- Weatherproof insulating housing of a post that holds a 24 kV terminal above an earthed frame.
- Datum: the post's lower end face; the post is 312 mm long.
- It encloses a 35 mm glass-fibre rod and a steel ferrule at each end, 44 mm across and reaching 55 mm in from the end face. Each ferrule has a 55 mm flange, 9 mm thick, which stays bare.
- The surface path between the flanges must be at least 744 mm.
- The rod carries all mechanical load, but no moisture may ever reach it.
- Salt fog, dust, sun, -40 to +40 °C; the post leans 20 degrees.
- Three in each switch, 1,800 a year.

Between the flanges there are only 294 mm, so sheds have to more than double the path. Silicone keeps its water-repellent surface in salt and sun, and it can be injected straight over rod and ferrules. Both must be primed first: silicone doesn't bond reliably to bare steel or glass fibre, and moisture would creep in under its edges at the flanges and reach the rod.

Seven sheds stand 40.3 mm apart, alternately 143 and 113 mm across. The narrow ones keep the gaps between the wide ones open, so that running water doesn't bridge them. Followed along the surface, with its rounded roots and tips, the path is about 780 mm.

The body is 54 mm across over the ferrules and 48 mm in the middle, so the wall is 5 mm over steel and 6.5 mm over the rod. The sheds slope 8 degrees on top and 2 degrees below and end in rounded 3 mm tips. Those slopes also let the housing leave a mould that parts along its axis.

The part in OpenSCAD (millimetres):

```openscad
// Post sheds.

$fn = 180;

POST_H = 312;
POST_SHEDS = [for (k = [0:6]) [40.5 + 40.3 * k, k % 2 == 1 ? 113 : 143]];
FITTING_T = 9;
FERRULE_D = 44;
FERRULE_H = 55;
POST_CORE_D = 35;
ARC_STEPS = 10;

function unit(v) = v / norm(v);

// The points of corner p between its neighbours a and b, rounded by radius.
function rounded(a, p, b, radius) =
    radius == 0 ? [p] :
    let (
        back = unit(a - p),
        on = unit(b - p),
        half = acos(back * on) / 2,
        reach = radius / tan(half),
        centre = p + unit(back + on) * radius / sin(half),
        first = p + back * reach - centre,
        last = p + on * reach - centre,
        start = atan2(first[1], first[0]),
        turn = atan2(cross(first, last), first * last)
    )
    [for (i = [0:ARC_STEPS])
        let (angle = start + turn * i / ARC_STEPS)
        centre + radius * [cos(angle), sin(angle)]];

// A face through corners [x, y, radius].
module outline(corners) {
    n = len(corners);
    points = [for (c = corners) [c[0], c[1]]];
    polygon([for (k = [0:n - 1])
        each rounded(points[(k + n - 1) % n], points[k], points[(k + 1) % n], corners[k][2])]);
}

// The corners of one shed, going up, between the core diameters below and above it.
function shed(z, d, below, above, tip, slope, root = 3) =
    let (r = d / 2, nose = 0.45 * tip)
    [
        [below / 2, z - tip / 2 - (r - below / 2) * tan(2), root],
        [r, z - tip / 2, nose],
        [r, z + tip / 2, nose],
        [above / 2, z + tip / 2 + (r - above / 2) * tan(slope), root]
    ];

cores = [54, 54, 48, 48, 48, 48, 54, 54];
sheds = [for (k = [0:len(POST_SHEDS) - 1])
    each shed(POST_SHEDS[k][0], POST_SHEDS[k][1], cores[k], cores[k + 1], tip = 3, slope = 8)];
top = POST_H - FITTING_T;

// The stepped bore holds the core and the ends of both ferrules.
bore = [
    [FERRULE_D / 2, top, 0],
    [FERRULE_D / 2, POST_H - FERRULE_H, 0],
    [POST_CORE_D / 2, POST_H - FERRULE_H, 0],
    [POST_CORE_D / 2, FERRULE_H, 0],
    [FERRULE_D / 2, FERRULE_H, 0],
    [FERRULE_D / 2, FITTING_T, 0]
];

module housing() {
    rotate_extrude()
        outline(concat(
            [[cores[0] / 2, FITTING_T, 0]],
            sheds,
            [[cores[len(cores) - 1] / 2, top, 0]],
            bore
        ));
}

housing();
```
